- Two of these hold a satellite receiver's mast upright on a drone's arm.
- The arm is an octagonal aluminium tube, 40 mm wide, 35 mm high, with 9 mm cut off each corner both ways. It must not be drilled here.
- Datum: the arm's axis, which is level. The mast is a 12 mm aluminium rod whose foot stands 23 mm above it, with an M4 thread, 9 mm deep, in its end.
- The receiver weighs 45 g, and its top is 103 mm above the datum. It contains a compass, so the mast may not turn on the arm, and magnetic steel is unwelcome.
- 18 mm of arm is free to each side of the mast's axis.
- Motor vibration, 3 g landings, washing.
- 4,000 a year, two to an aircraft.

The compass needs a mast that can't tip round the arm, and the octagonal tube gives that for nothing: a clamp with the same inside shape can't rotate on it. It is moulded in PA6-GF30, which is non-magnetic.

Upper and lower halves are one moulding, so there is one tool. Each has an ear on both sides, 28 mm from the middle, one with a pilot hole and one with a clearance hole. Turned over, they match, and one tapping screw goes in from each face. The halves stop 0.5 mm short of the middle, so the screws pull them tight on the arm.

The clamp is 20 mm wide with a 3 mm wall. A 16 mm boss carries the mast's foot at 23 mm. Its M4 screw is countersunk from inside, flush with the arm, and is fitted before the clamp goes on. The side walls lean 3 degrees so that the plain two-plate tool can shut on itself.

CAD program (build123d, mm):

```python
"""Mast clamp."""

import math
from functools import cache
from build123d import *

WALL = 3
DRAFT = 1
SHUT_OFF = 3
CLEAR = {3: 3.4, 4: 4.5, 5: 5.5, 6: 6.6}
PILOT = 2.3
INNER_W, INNER_H, INNER_CUT = 40, 35, 9
CLAMP_GAP = 1
MAST_D = 12
MAST_CLAMP_W = 20
MAST_SEAT = 23
MAST_EAR_Y = 28
MAST_EAR_H = 8
Z = Vector(0, 0, 1)
CUT, KEEP = Mode.SUBTRACT, Mode.INTERSECT


def lean(angle, length=1):
    return length * math.tan(math.radians(angle))


def peg(at, way, d, length, draft=0):
    """A round boss or hole that starts with diameter d and narrows by its draft."""
    plane = Plane(at, z_dir=way)
    return Solid.make_cone(d / 2, d / 2 - lean(draft, length), length, plane) if draft else Solid.make_cylinder(d / 2, length, plane)


def block(x0, x1, y0, y1, z0, z1, draft=DRAFT):
    """A rectangular pad, rib or pocket that starts at z0 and narrows toward z1."""
    base = Face(Wire.make_polygon([(x0, y0, z0), (x1, y0, z0), (x1, y1, z0), (x0, y1, z0)][::1 if z1 > z0 else -1]))
    return Solid.extrude_taper(base, Z * (z1 - z0), draft) if draft else Solid.extrude(base, Z * (z1 - z0))


def inset(points, by):
    """An anticlockwise polygon with its sides moved inward."""
    corners, moved = [Vector(p) for p in points], []
    for before, here, after in zip(corners[-1:] + corners[:-1], corners, corners[1:] + corners[:1]):
        m, n = Z.cross(here - before).normalized(), Z.cross(after - here).normalized()
        moved.append(tuple(here + (m + n) * (by / (1 + m.dot(n))))[:2])
    return moved


def octagon(grow=0, ridge=0):
    """The inner arm's outline, grown all round; a ridge on each side gives it draft from the middle."""
    w, h = INNER_W / 2, INNER_H / 2
    half = [(w - INNER_CUT, -h), (w, INNER_CUT - h), (w, h - INNER_CUT), (w - INNER_CUT, h)]
    half = inset(half + [(-y, -z) for y, z in half], -grow)[:4]
    if ridge:
        half.insert(2, (w + grow + ridge, 0))
    return half + [(-y, -z) for y, z in half]


def octagon_bar(x0, x1, grow, draft=0, ridge=0, corner=0):
    """That outline from x0 to x1, widening by its draft."""
    ends = [(x0, grow), (x1, grow + lean(draft, abs(x1 - x0)))]
    outlines = [Wire.make_polygon([(x, y, z) for y, z in octagon(g, ridge)]) for x, g in ends]
    return Solid.make_loft([outline.fillet_2d(corner, outline.vertices()) if corner else outline for outline in outlines], ruled=True)


def countersink(at, way):
    """For an M4 screw to ISO 10642."""
    return [peg(at, way, 9.2, (9.2 - CLEAR[4]) / 2, 45), peg(at, way, CLEAR[4], 8)]


def mast_clamp_bore():
    return octagon_bar(-2 * MAST_CLAMP_W, 2 * MAST_CLAMP_W, 0, ridge=lean(SHUT_OFF, INNER_H / 2 - INNER_CUT))


@cache
def make_mast_clamp():
    half = MAST_CLAMP_W / 2
    with BuildPart() as clamp:
        add(octagon_bar(-half, half, WALL, ridge=0.4))
        add([block(-half + 2, half - 2, -MAST_EAR_Y - 5, MAST_EAR_Y + 5, 0, WALL), block(-WALL / 2, WALL / 2, -MAST_EAR_Y, MAST_EAR_Y, 0, MAST_EAR_H - 0.5)])
        add([peg((0, y, 0), Z, 7.5, MAST_EAR_H, DRAFT) for y in (-MAST_EAR_Y, MAST_EAR_Y)])
        add(peg((0, 0, INNER_H / 2), Z, MAST_D + 4, MAST_SEAT - INNER_H / 2, DRAFT))
        add(block(-half, half, -40, 40, 0, 30), mode=KEEP)
        split(bisect_by=Plane.XY.offset(CLAMP_GAP / 2))
        add(mast_clamp_bore(), mode=CUT)
        add(countersink((0, 0, INNER_H / 2), Z), mode=CUT)
        add([peg((0, y, 0), Z, d, MAST_EAR_H) for y, d in ((-MAST_EAR_Y, PILOT), (MAST_EAR_Y, CLEAR[3]))], mode=CUT)
    return clamp.part


result = make_mast_clamp()
```
